- Carries 2.5 W from a small drone's video processor into the air that passes under it in flight.
- Datum: centre of the processor's underside; x across, y along the air stream, z up.
- The processor is 12 × 12 mm. A soft pad of 6 W/mK lies against it and must be squeezed to 0.75 mm.
- Two plastic bosses at x ±15.5, y 0, with their tops at z −1.55, take 1.6 mm thread-forming screws from above. The circuit board lies at z +1.2, over the screw heads.
- Room: 36 mm in x, 22 mm in y, down to z −6.7.
- Dry air up to 40 °C. Every gram counts.
- 500,000 a year.

The air runs one way, so the section can be constant: an aluminium extrusion, sawn to 18 mm and drilled twice.

Bosses and squeezed pad leave exactly 0.8 mm between them, and that is the base. It is 35 mm wide, enough to take the 1.9 mm holes at ±15.5.

Nine fins hang down 4.2 mm at 3 mm pitch. They taper from 0.8 to 0.7 mm, and the slots of about 2.2 mm are less than twice as deep as wide, which is easy on the die. Fins and the base between them give 18 cm² to the air for 2.7 g. The pad costs little: 0.75 mm over 144 mm² at 6 W/mK is 0.9 K/W, about 2 K. The rise over the air depends on the flow in the body and has to be measured.

CAD program (CadQuery, mm):

```python
"""Heat sink. z = 0 is the top of its base, 0.75 mm under the processor's underside."""

import cadquery as cq

CLEAR = 1.9
SINK_LENGTH = 18
SINK_BASE = 0.8
SINK_HEIGHT = 5
SINK_SCREW = 15.5
SINK_FINS = 9


def symmetric(half):
    return [*half, *[(-x, y) for x, y in reversed(half)]]


def sink_section():
    """The extrusion's section: a base with fins that hang into the air stream."""
    points = [(SINK_SCREW + 2, 0), (SINK_SCREW + 2, -SINK_BASE)]
    for k in range(SINK_FINS // 2, -1, -1):
        points += [(3 * k + 0.4, -SINK_BASE), (3 * k + 0.35, -SINK_HEIGHT)]
        if k:
            points += [(3 * k - 0.35, -SINK_HEIGHT), (3 * k - 0.4, -SINK_BASE)]
    return symmetric(points)


def make_heat_sink():
    return (
        cq.Workplane("XZ")
        .polyline(sink_section())
        .close()
        .extrude(SINK_LENGTH / 2, both=True)
        .faces(">Z")
        .workplane(origin=(0, 0, 0))
        .pushPoints([(SINK_SCREW, 0), (-SINK_SCREW, 0)])
        .hole(CLEAR)
    )


result = make_heat_sink()
```
